Two of these pins locate a watch dial on its movement and hold it there; 6,000 a year. Depths count down from the dial's underside, which lies on the movement.

- Dial: brass, 0.4 mm thick, 0.47 g. Over one pin, and close beside the other, an engraved line leaves only 0.15 mm of metal, and the face must show no mark.
- Movement: a hole of 0.75 mm for each pin, widened at its mouth to 1.5 mm for the first 0.2 mm.
- Lock: a 0.8 mm screw bears on the pin's side, with its axis 0.75 mm deep.
- In a fall the dial can pull with 23 N, shared by both pins.
- The dial goes on by hand, and comes off for service.

The joint to the thin dial decides this part. Butt welding could mark the face where 0.15 mm is left, so the pin gets a flat head and is silver soldered at about 660 °C, far below the 907 °C at which zinc boils. The head is 1.2 mm across and gives a lap of 1.13 mm², where the bare shank would give 0.38. At 11.5 N a pin, that is 10 MPa.

The head is 0.1 mm thick, with 0.05 mm of solder between it and the dial. Together they fit into the 0.2 mm widening, so the dial still lies flat.

Material is brass, like the dial, turned from wire. The shank is 0.7 mm, with 0.05 mm of play in its hole. It reaches 1.5 mm down, past the lower edge of the screw at 1.15 mm. A 0.1 mm chamfer at the tip finds the hole.

The model, in CadQuery:

```python
"""Dial foot. Its tip, on z = 0, has a lead-in; its head is soldered to the dial."""

import cadquery as cq

LEAD = 0.1
FOOT_D = 0.7
FOOT_L = 1.5
FOOT_HEAD_D, FOOT_HEAD_T, SOLDER_GAP = 1.2, 0.1, 0.05  # a flat head laps the dial's back, over a foil of silver solder

foot = (
    cq.Workplane("XY")
    .circle(FOOT_D / 2)
    .extrude(FOOT_L - SOLDER_GAP)
    .faces("<Z")
    .edges()
    .chamfer(LEAD)
)
head = (
    cq.Workplane("XY", origin=(0, 0, FOOT_L - SOLDER_GAP))
    .circle(FOOT_HEAD_D / 2)
    .extrude(-FOOT_HEAD_T)
)

result = foot.union(head)
```
